A small folding mast carries a satellite receiver on a drone. This part locks the mast upright and frees it by hand. Heights are along the mast from its fold pivot.

- The mast's lower end has an outside thread M11 x 0.75 from 10.5 to 24. Below it is a 9.8 neck, then a tongue of 4.4 x 8.55.
- The fixed foot has a flat top at 4.5. Its corner on the folding side lies 6.7 from the pivot.
- Folded, the mast rests by this part in a round cradle, 13.8 wide, that touches it between 18 and 23.
- A 20 N knock on the receiver, 136 up, must not tip the mast.
- It must never come off and get lost.
- Outdoor use; 6,000 a year.

A ring that screws down on the foot's flat top locks the mast with no loose pin. A 20 N knock at 136 mm, held at the foot's edge 4.9 mm to the side of the pivot, asks about 550 N of it. The long thread spreads that over the mast's end.

Unlocking takes 3 mm of lift, four turns at 0.75 pitch. The lower face then stands at 7.5, clear of the foot's corner, which swings at 6.7.

The lowest 3 mm of the bore stay plain at 10.25 mm. That passes over the tongue, whose diagonal is 9.6 mm, but not over the M11 thread. So the collar goes on from below and stops after its four turns.

Outside it is 13.6 mm, to lie in the cradle. It reaches from 4.5 to 24, so when raised it still covers the cradle's place. Everything is round about one axis, so it is turned from 6061 bar, with a 0.4 mm chamfer at the top.

CAD program (build123d, mm):

```python
"""Mast collar. It goes on over the tongue, and the plain end of its bore keeps it on."""

import math
from build123d import *

FOOT_EARS = 4.5
KNUCKLE_D = 11
KNUCKLE_TOP = 24
MAST_COLLAR_D, MAST_PITCH, MAST_THREAD, MAST_LIFT = 13.6, 0.75, 10.5, 3  # M11 x 0.75: screwed down on the foot the collar locks the mast, four turns up it lets it fold
LEAD_IN = 0.4
FLAT = Plane.XY
SIDE = Plane.XZ
ADD = Mode.ADD


def outline(*corners):
    """A flat face through corners (x, y) or (x, y, radius)."""
    points, count, bends = [Vector(c[0], c[1]) for c in corners], len(corners), []
    ways = [((points[k - 1] - p).normalized(), (points[(k + 1) % count] - p).normalized()) for k, p in enumerate(points)]
    halves = [math.radians(back.get_angle(on)) / 2 for back, on in ways]
    legs = [c[2] / math.tan(half) if len(c) > 2 else 0 for c, half in zip(corners, halves)]
    for k, (here, (back, on), half) in enumerate(zip(points, ways, halves)):
        if not legs[k]:
            bends.append((here,))
            continue
        leg = legs[k] * min(1, *((points[j] - here).length / (legs[j] + legs[k]) for j in (k - 1, (k + 1) % count)))  # two radii share a short side
        crest = here + (back + on).normalized() * (leg * (1 - math.sin(half)) / math.cos(half))
        bends.append((here + back * leg, crest, here + on * leg))
    edges = []
    for bend, following in zip(bends, bends[1:] + bends[:1]):
        if len(bend) == 3:
            edges.append(Edge.make_three_point_arc(*bend))
        if (bend[-1] - following[0]).length > 1e-6:
            edges.append(Edge.make_line(bend[-1], following[0]))
    face = Face(Wire(edges))
    return face if face.normal_at().Z > 0 else outline(*corners[::-1])


def spun(corners, plane=FLAT, mode=ADD):
    """Revolves corners (radius, height) about the plane's normal."""
    return add(plane.location * Solid.revolve(SIDE.location * outline(*corners), 360, Axis.Z), mode=mode)


MAST_COLLAR_BORE = KNUCKLE_D - MAST_PITCH
MAST_COLLAR_LIP = MAST_THREAD - MAST_LIFT

r, bore, thread_r = MAST_COLLAR_D / 2, MAST_COLLAR_BORE / 2, KNUCKLE_D / 2
with BuildPart() as p:
    spun([(bore, FOOT_EARS), (r, FOOT_EARS), (r, KNUCKLE_TOP - LEAD_IN), (r - LEAD_IN, KNUCKLE_TOP), (thread_r, KNUCKLE_TOP), (thread_r, MAST_COLLAR_LIP), (bore, MAST_COLLAR_LIP)])

result = p.part
```
